- Purpose: keep the upper run of a cable drag chain from straying sideways into moving robot arms.
- Datum: the post's lower end, on its axis.
- It stands against the flat side of an upright steel wall that covers its lowest 30 mm, and both are painted together.
- The chain passes beside it: underside 141 mm up, top 167 mm up, near edge 20 mm from the axis. The run sags and bounces as the carriage moves.
- The arms' nearest parts are 118 mm away on the other side.
- Allow for 100 N sideways at the chain's height, as when someone leans on it.
- 200 needed each year.

A round bar is the simplest thing for a chain to rub against: no edges, and no angle to get wrong when it is welded. At 16 mm diameter it leaves 12 mm to the chain, so the two touch only when the run wanders.

Leaning is the load that counts. The middle of the chain is 124 mm above the wall's upper edge, so 100 N makes 12.4 N m. The bar's section modulus is 402 mm³, which gives 31 MPa, far below the yield of S235.

The length of 205 mm puts the tip 38 mm above the chain's top, enough for a bouncing run. The last 8 mm taper to 8 mm diameter.

The bar is sawn to length and only the tip goes on the lathe. Mild steel welds to the wall along the 30 mm where they touch.

The part in build123d (millimetres):

```python
"""Guard post."""

import math
from build123d import *

GUARD_POST_D = 16
GUARD_POST_L = 205
GUARD_TIP_D = 8
GUARD_TIP_L = 8


def outline(points):
    """A sketch through corners (u, v), or (u, v, radius) where they are rounded."""
    corners = [Vector(p[0], p[1]) for p in points]
    ends = []
    for k, (corner, point) in enumerate(zip(corners, points)):
        back, on = (corners[k - 1] - corner).normalized(), (corners[(k + 1) % len(corners)] - corner).normalized()
        radius, half = point[2] if len(point) > 2 else 0, math.radians(back.get_angle(on)) / 2
        middle = corner + (back + on).normalized() * (radius / math.sin(half) - radius) if radius else None
        ends.append((corner + back * (radius / math.tan(half)), middle, corner + on * (radius / math.tan(half))))
    with BuildSketch() as sketch:
        with BuildLine():
            for (start, middle, end), following in zip(ends, ends[1:] + ends[:1]):
                if middle is not None:
                    ThreePointArc(start, middle, end)
                if (following[0] - end).length > 1e-6:
                    Line(end, following[0])
        make_face()
    return sketch.sketch


def turned(points, mode=Mode.ADD):
    """Revolves an outline of (radius, z) about Z."""
    revolve(Plane.XZ * outline(points), Axis.Z, mode=mode)


with BuildPart() as post:  # keeps the chain's upper run off the arms
    turned([(0, 0), (GUARD_POST_D / 2, 0), (GUARD_POST_D / 2, GUARD_POST_L - GUARD_TIP_L), (GUARD_TIP_D / 2, GUARD_POST_L), (0, GUARD_POST_L)])

result = post.part
```
